Design the outer wall plate for a switch handle that may come off only when the switch is off. Datum: the handle's axis and the wall's outer face. Three M5 screws hold the plate, on a 72 mm circle at 20°, 140° and 260°. The handle's spindle has a flange 30.6 mm in diameter that runs against the plate's outside, then a round neck of 14 mm, then a flat tang 23.6 mm wide and 6 mm thick. At off the tang stands at 45°; in use it turns 45° to either side and must then be trapped. A turning sleeve, 28 mm in diameter, may stand up to 3 mm proud of the wall, and the tang's shoulders need room in front of it. The spindle is a casting, so allow 0.6 mm of play round it. Make 20,000 a year.

The lock is a keyhole: a 14.6 mm circle for the neck, crossed by a slot 24.6 × 6.6 mm at 45°. Only at off does the tang meet the slot. Turned away from it, 4.5 mm of each shoulder lies behind the plate.

A flat plate would leave no room for those shoulders in front of the sleeve, so the middle is dished 6.5 mm outward. The dish narrows from 47 to 34 mm, a shallow 45° slope that one draw can form. With 3 mm bend radii its top is still flat over about 31 mm, enough to carry the 30.6 mm flange.

I use 1.2 mm steel, 88 mm across, which leaves 5 mm outside the screw holes. The blank is dished first, then trimmed and pierced, so the draw can't pull the keyhole or the screw holes out of shape. Zinc plating follows.

The model, in CadQuery:

```python
"""Dished disc."""

from math import atan2, cos, pi, radians, sin, tan
import cadquery as cq

CAST = 0.6
DISC_D = 88
DISC_T = 1.2
DISC_PCD = 72
DISC_HOLE = 5.5
DISH_FOOT, DISH_TOP, DISH_H, DISH_R = 47, 34, 6.5, 3
TANG_W = 23.6
TANG_T = 6
TANG_ANGLE = 45
NECK_D = 14


def polar(r, angle):
    return r * cos(radians(angle)), r * sin(radians(angle))


DISC_HOLES = [polar(DISC_PCD / 2, 20 + 120 * k) for k in range(3)]  # for screws in the cabinet's wall


def dish(rim):
    slope = atan2(DISH_H, (DISH_FOOT - DISH_TOP) / 2)
    inner, outer = DISH_R, DISH_R + DISC_T
    setback = (DISH_R + DISC_T / 2) * tan(slope / 2)
    # centres of the two bends
    top_x, top_z = DISH_TOP / 2 - setback, DISH_H - DISH_R
    foot_x, foot_z = DISH_FOOT / 2 + setback, DISC_T + DISH_R

    def top_bend(r):
        return top_x + r * sin(slope), top_z + r * cos(slope)

    def foot_bend(r):
        return foot_x - r * sin(slope), foot_z - r * cos(slope)

    return (
        cq.Workplane("XZ")
        .moveTo(0, DISH_H)
        .lineTo(top_x, DISH_H)
        .tangentArcPoint(top_bend(inner), relative=False)
        .lineTo(*foot_bend(outer))
        .tangentArcPoint((foot_x, 0), relative=False)
        .lineTo(rim, 0)
        .lineTo(rim, DISC_T)
        .lineTo(foot_x, DISC_T)
        .tangentArcPoint(foot_bend(inner), relative=False)
        .lineTo(*top_bend(outer))
        .tangentArcPoint((top_x, DISH_H + DISC_T), relative=False)
        .lineTo(0, DISH_H + DISC_T)
        .close()
        .revolve(360, (0, 0), (0, 1))
    )


KEYHOLE_D, KEYHOLE_L, KEYHOLE_W = NECK_D + CAST, TANG_W + 1, TANG_T + CAST

# the tang passes this keyhole only at off, when it stands at TANG_ANGLE
slot = (
    cq.Workplane("XY")
    .rect(KEYHOLE_L, KEYHOLE_W)
    .extrude(2 * DISH_H)
    .rotate((0, 0, 0), (0, 0, 1), TANG_ANGLE)
)
keyhole = cq.Workplane("XY").circle(KEYHOLE_D / 2).extrude(2 * DISH_H).union(slot)

screw_holes = cq.Workplane("XY").pushPoints(DISC_HOLES).circle(DISC_HOLE / 2).extrude(2 * DISC_T)

disc = dish(DISC_D / 2).cut(keyhole).cut(screw_holes)

result = disc
```
